Eight camera arms swing together because links join their cranks. This link joins two neighbouring cranks.

Geometry, in the plane of the link:
- The pivots stand 305 mm apart in one line. The crank pins run on a 32 mm radius, from straight above the pivot, out to one side, to straight below.
- Round each pivot stands a fixed housing of 22 mm diameter, in the link's own plane.
- The link passes through openings whose edge is 68 mm from the pivots' line, on the side to which the pins swing.
- Flanged plain bushes, 10 mm outside, carry it on 8 mm pins.
- A second link runs alongside, so the thickness is at most 4.8 mm.

Pull or push is up to 310 N. Damp air, no upkeep. 320 links a year.

With the pins straight above or below, a straight bar would run through a pivot housing. So the bar must step aside, toward the side to which the pins swing: there the housings move away from it during the stroke.

The bar's middle lies 22 mm off the line of the eyes and it is 16 mm wide. Its inner edge is then 14 mm out, 3 mm clear of the housing. Its outer edge reaches 32 + 30 = 62 mm at mid-stroke, inside the 68 mm.

The offset costs bending: 310 N × 22 mm = 6.8 N m on a section of 16 × 4.76 mm gives 34 MPa, and 4 MPa of direct stress comes on top. Stainless 304 takes that easily and needs no coating that could wear.

The shape is cut flat by laser. Both eyes, 18 mm across, are then reamed to 10 mm in one jig, so that every link has the same 305 mm.

CAD program (CadQuery, mm):

```python
"""Bowed link. The origin lies in its lower eye, on a crank pin; x points to the side to which the pins swing.

It passes beside the pivot housings, and carries the arms through mid-stroke: there the straight links, on other pins of the same cranks, stand in line with the cranks and cannot turn them.
"""

import math
import cadquery as cq

LINK_T = 4.76
PITCH = 305
PIN_D = 8
LINK_EYE, LINK_BAR, LINK_BOW, LINK_KNEE = 9, 16, 22, 16


def web(a, ra, b, rb):
    """A plate: two circles and the tangent faces between them."""
    way = math.atan2(b[1] - a[1], b[0] - a[0])
    turn = math.acos((ra - rb) / math.dist(a, b))
    right, left = way - turn, way + turn

    def rim(centre, r, angle):
        return centre[0] + r * math.cos(angle), centre[1] + r * math.sin(angle)

    return (
        cq.Workplane("XY")
        .moveTo(*rim(a, ra, right))
        .lineTo(*rim(b, rb, right))
        .threePointArc(rim(b, rb, way), rim(b, rb, left))
        .lineTo(*rim(a, ra, left))
        .threePointArc(rim(a, ra, way + math.pi), rim(a, ra, right))
        .close()
        .extrude(LINK_T)
    )


LINK_HOLES = [(0, y) for y in (0, PITCH)]

knees = (LINK_BOW, LINK_KNEE), (LINK_BOW, PITCH - LINK_KNEE)
link = (
    web((0, 0), LINK_EYE, knees[0], LINK_BAR / 2)
    .union(web(knees[0], LINK_BAR / 2, knees[1], LINK_BAR / 2))
    .union(web((0, PITCH), LINK_EYE, knees[1], LINK_BAR / 2))
    .faces(">Z")
    .workplane(origin=(0, 0, LINK_T))
    .pushPoints(LINK_HOLES)
    .hole(PIN_D + 2)
)

result = link
```
